Needed: a cover for the sprung, hinged strut on the inner side of a knee brace, to keep skin, cloth and grit out. Heights run up the strut's barrel from the mouth of its lower socket.

- Lower socket: 18.2 mm across, below 0.
- Barrel: a groove 16.6 mm across from 0 to 2.2, then 18.6 mm across up to 38.3.
- Plunger: 15 mm across, top at 71, with its top edge rounded to 3.5 mm; it moves down 15 mm.
- Rod: 6 mm across, crossing the barrel's axis at 71 and leaning 16° sideways. The upper socket's mouth is 23 mm further along it.
- Hinge: at 66, 2.5 mm behind the axis, bending 0 to 135° about once a second.
- The knee is close: stay within 16 mm of the barrel's axis.
- It must go on over the rod and stay put without tools; air must get in and out.
- The same part fits right and left braces. 20,000 a year.

Five bellows ribs take up the bend and the stroke. They are 27.8 mm across at a pitch of 8.2 mm, with a 1 mm wall, and the hinge lies at the top rib. Above it a cone leads into a neck on the leaning rod.

The boot is injection moulded in TPE. Its core is 25.8 mm across inside the ribs and must leave through a 15.7 mm bead, a stretch of 65%, so the material has to be soft.

Fit alone holds it. Neck, sleeve and bead are moulded 6% under their seats: 5.7 mm on the rod, 17.5 on the barrel and 15.7 in the groove. The sleeve runs 2 mm over the lower socket.

A channel 1.5 mm wide through grip and bead lets the boot breathe as it pumps. A fine ridge runs down front and back. Turned half round, the same boot fits the other leg.

The part in build123d (millimetres):

```python
"""Inner boot.

The origin lies on the barrel's axis, 64 above the lower socket's mouth. Going up, that axis leans 14 degrees from z toward +X.
"""

import math
from functools import cache
from build123d import *

STRUTS = {"inner": (74, 14), "outer": (-76, 2.5)}  # x in the brace where the sleeve's axis crosses z = 0, and its lean; the boot is drawn with that point at the origin
KINK = 7  # height at which a rod's axis crosses its sleeve's
ROLL = 2  # the rod leans from z by this, against the sleeve's lean
SOCKET_MOUTH = 23  # this and all other stations of a rod lie above the kink
ELBOW_TOP = 64  # this and all other stations of a strut lie below z = 0, along the sleeve
BOOT_WALL = 1
STRETCH = 0.06  # neck, sleeve and bead are moulded this much smaller than their seats
NECK_FOOT = 5.5
RIBS = 5
RIB_TOP = 0.5
RIB_PITCH = 8.2
RIB_R = 13.9
ROOT_R = 10.6
CREST_R = 1.7
VALLEY_R = 1.3
SLEEVE_R = 10.3
SLEEVE_END = 66
SLEEVE_GRIP = 41  # from this station down the sleeve is stretched over the barrel, and a bead in it fills the barrel's groove
VENT = (1.5, 0.6)  # channel along the sleeve's inside and through the bead: width, depth
BOOT_SEAM = (0.6, 0.25)  # the fine ridge down the inner boot's front and back: width, height
BARREL_D = 18.6
GROOVE = (16.6, 2.2)  # between the barrel and its socket's mouth: diameter, width
ROD_D = 6
LEAD = 0.4
UP = (Align.CENTER, Align.CENTER, Align.MIN)


def steps(start, end, parts):
    return [start + (end - start) * k / parts for k in range(parts + 1)]


def rod_place(name):
    """An upper socket's frame in the brace: z up its rod, the origin in the kink."""
    x, lean = STRUTS[name]
    return Pos(x + KINK * math.tan(math.radians(lean)), 0, KINK) * Rot(0, -ROLL, 0)


def turned(points, place=Location()):
    """A body of revolution about z from its (radius, z) corners."""
    with BuildPart() as part:
        with BuildSketch(Plane.XZ):
            Polygon(*points, align=None)
        revolve(axis=Axis.Z)
    return part.part.moved(place)


def tangents(wheels, offset=0):
    """The straights of a band that runs over wheels (x, y, radius; + turns left), as pairs of points; offset is to its left."""
    straights = []
    for (x0, y0, r0), (x1, y1, r1) in zip(wheels, wheels[1:]):
        heading = math.atan2(y1 - y0, x1 - x0) - math.asin((r1 - r0) / math.hypot(x1 - x0, y1 - y0))
        left = Vector(-math.sin(heading), math.cos(heading))
        straights.append((Vector(x0, y0) + left * (offset - r0), Vector(x1, y1) + left * (offset - r1)))
    return straights


def trace_over(wheels, offset=0):
    """Draws that band's line, and gives its two ends."""
    straights = tangents(wheels, offset)
    for start, end in straights:
        Line(start, end)
    for (a, b), (c, _) in zip(straights, straights[1:]):
        TangentArc(b, c, tangent=b - a)
    return straights[0][0], straights[-1][1]


def boot_body(name, inset=0):
    """A boot's full body, or with the wall as inset its inside: sleeve and bellows on the strut's axis, the neck on the rod's."""
    lean = STRUTS[name][1]
    rod = Pos(-STRUTS[name][0], 0, 0) * rod_place(name)
    neck = ROD_D / 2 / (1 + STRETCH) if inset > 0 else ROD_D / 2 + BOOT_WALL - inset
    last_rib = RIB_TOP + (RIBS - 1) * RIB_PITCH
    wheels = [(SLEEVE_R + 2, -SLEEVE_END, -2), (SLEEVE_R + 2, -last_rib - 4.6, -2)]
    for z in steps(-last_rib, -RIB_TOP, RIBS - 1):
        wheels += [(RIB_R - CREST_R, z, CREST_R), (ROOT_R + VALLEY_R, z + RIB_PITCH / 2, -VALLEY_R)]
    wheels[-1] = (RIB_R - CREST_R - 0.6, 0.7 - RIB_TOP, CREST_R)  # the top rib runs out into the cone
    with BuildPart() as part:
        with BuildSketch(Plane.XZ.rotated((0, lean, 0))):
            with BuildLine():
                foot, top = trace_over(wheels, inset)
                Polyline(top, (0, top.Y), (0, foot.Y), foot)
            make_face()
        revolve(axis=Axis((0, 0, 0), Vector(0, 0, 1).rotate(Axis.Y, lean)))
        for place, radius in ((Rot(0, lean, 0) * Pos(0, 0, top.Y), top.X), (Rot(0, lean, 0) * Pos(0, 0, 5.3 - inset * 0.7), 9.3 - inset * 0.75),
                              (rod * Pos(0, 0, 2.5 - inset * 0.5) * Rot(0, (lean + ROLL) / 3, 0), 5.4 - inset * 0.9), (rod * Pos(0, 0, NECK_FOOT), neck)):
            with BuildSketch(Plane(place)):
                Circle(radius)
        loft()
        with Locations(rod * Pos(0, 0, NECK_FOOT)):
            Cylinder(neck, SOCKET_MOUTH - NECK_FOOT, align=UP)
    return part.part


@cache
def boot_outside(name):
    width, height = BOOT_SEAM
    with BuildPart() as part:
        add(boot_body(name))
        if name == "inner":
            with BuildPart():
                add(boot_body(name, -height))
                with Locations(*(Rot(0, STRUTS[name][1], 0) * Rot(0, 0, turn) * Pos(0, -ROD_D, KINK) for turn in (0, 180))):
                    Box(width, RIB_R, SLEEVE_END + KINK - 1, align=(Align.CENTER, Align.MAX, Align.MAX), mode=Mode.INTERSECT)
    return part.part


@cache
def boot_inside(name):
    """The sleeve's grip and its bead stand into it, except at the vent."""
    axis = Rot(0, STRUTS[name][1], 0)
    grip, bead_r = (d / 2 / (1 + STRETCH) for d in (BARREL_D, GROOVE[0]))
    bead_top = GROOVE[1] - ELBOW_TOP
    with BuildPart() as part:
        add(boot_body(name, BOOT_WALL))
        add(turned([(SLEEVE_R, 2 - SLEEVE_GRIP), (grip, -SLEEVE_GRIP), (grip, bead_top), (bead_r, bead_top - LEAD), (bead_r, 2 * LEAD - ELBOW_TOP),
                    (grip, -ELBOW_TOP), (grip, -SLEEVE_END - 1), (SLEEVE_R, -SLEEVE_END - 1)], axis), mode=Mode.SUBTRACT)
        with Locations(axis * Pos(0, 0, -SLEEVE_END)):
            Box(VENT[0], grip + VENT[1], SLEEVE_END - SLEEVE_GRIP + 2, align=(Align.CENTER, Align.MIN, Align.MIN))
    return part.part


@cache
def boot(name):
    with BuildPart() as part:
        add(boot_outside(name))
        add(boot_inside(name), mode=Mode.SUBTRACT)
    return part.part


result = boot('inner')
```
